- A dark facing round the lens of a wide-angle camera in the nose of an indoor robot. It hides the rough hole in the painted shell and must not cut into the camera's view.
- Datum: the lens axis, where it meets the flat floor of a shallow pocket in the shell. The floor leans back 13°.
- The floor is a trapezoid: 72 mm wide at 21 mm below the axis, 112 mm wide at 21 mm above it, with 12 mm corners at the bottom. Its top is open.
- The shell's hole is 14 mm. The lens barrel is 12 mm and stands 1.5 mm out of the floor; only its domed front reaches further.
- Load: wiping with a damp cloth.
- 1,500 a year.

The lens sees almost sideways, so nothing may stand ahead of its barrel. That sets the thickness at 1 mm. A 1.5 mm sheet alone ends level with the barrel, but on 0.1 mm adhesive tape it stands 0.1 mm ahead of it. The 1 mm sheet with its tape ends 0.4 mm short of the barrel's rim, which also leaves room for the sheet's tolerance.

The part is flat, so it is laser-cut from dark acrylic, which the laser leaves with a clean edge. The sheet is opaque, since a clear tint would let the hole's edge and the tape show through. The hole is 12.6 mm. It leaves 0.3 mm round the barrel and covers most of the 1 mm gap in the shell behind.

The outline repeats the pocket's trapezoid, 64 mm wide at the bottom and 102 mm at the top, with 10 and 3 mm corners. It stays 3 mm from the lower wall and 4 to 5 mm from the slanted sides, so it needs no close fit to a moulded pocket. There are no screw holes: the back is one plain face for adhesive tape, enough for a part that only gets wiped.

The model, in FreeCAD:

```python
"""Fisheye window."""

import math
import FreeCAD as App
import Part
from FreeCAD import Vector

INLAY = 1  # on 0.1 tape it ends 0.4 short of the barrel's rim
GAP = 0.3
FISHEYE_LENS = 12


def mirrored(half):
    """The corners of a symmetric outline from those of its +x half."""
    return [*half, *((-x, *rest) for x, *rest in reversed(half))]


def corner(before, at, after, radius):
    """Start, middle and end of the arc that rounds a corner."""
    u, v = (before - at).normalize(), (after - at).normalize()
    half = u.getAngle(v) / 2
    reach = radius / math.tan(half)
    middle = (u + v).normalize() * (radius / math.sin(half) - radius)
    return at + u * reach, at + middle, at + v * reach


def outline(corners):
    """The face inside corners (x, y, radius), looking up +z."""
    at = [Vector(x, y, 0) for x, y, radius in corners]
    turns = [corner(at[k - 1], at[k], at[(k + 1) % len(at)], c[2]) for k, c in enumerate(corners)]
    edges = []
    for k, turn in enumerate(turns):
        edges.append(Part.Arc(*turn).toShape())
        edges.append(Part.LineSegment(turn[-1], turns[(k + 1) % len(at)][0]).toShape())
    return Part.Face(Part.Wire(edges))


def rod(d, start, end):
    return Part.makeCylinder(d / 2, end - start, Vector(0, 0, start))


def pane(face):
    return face.extrude(Vector(0, 0, INLAY))


def make_fisheye_window():
    window = pane(outline(mirrored([(32, -18, 10), (51, 20, 3)])))
    return window.cut(rod(FISHEYE_LENS + 2 * GAP, -1, 20))


result = make_fisheye_window()
Part.show(result)
```
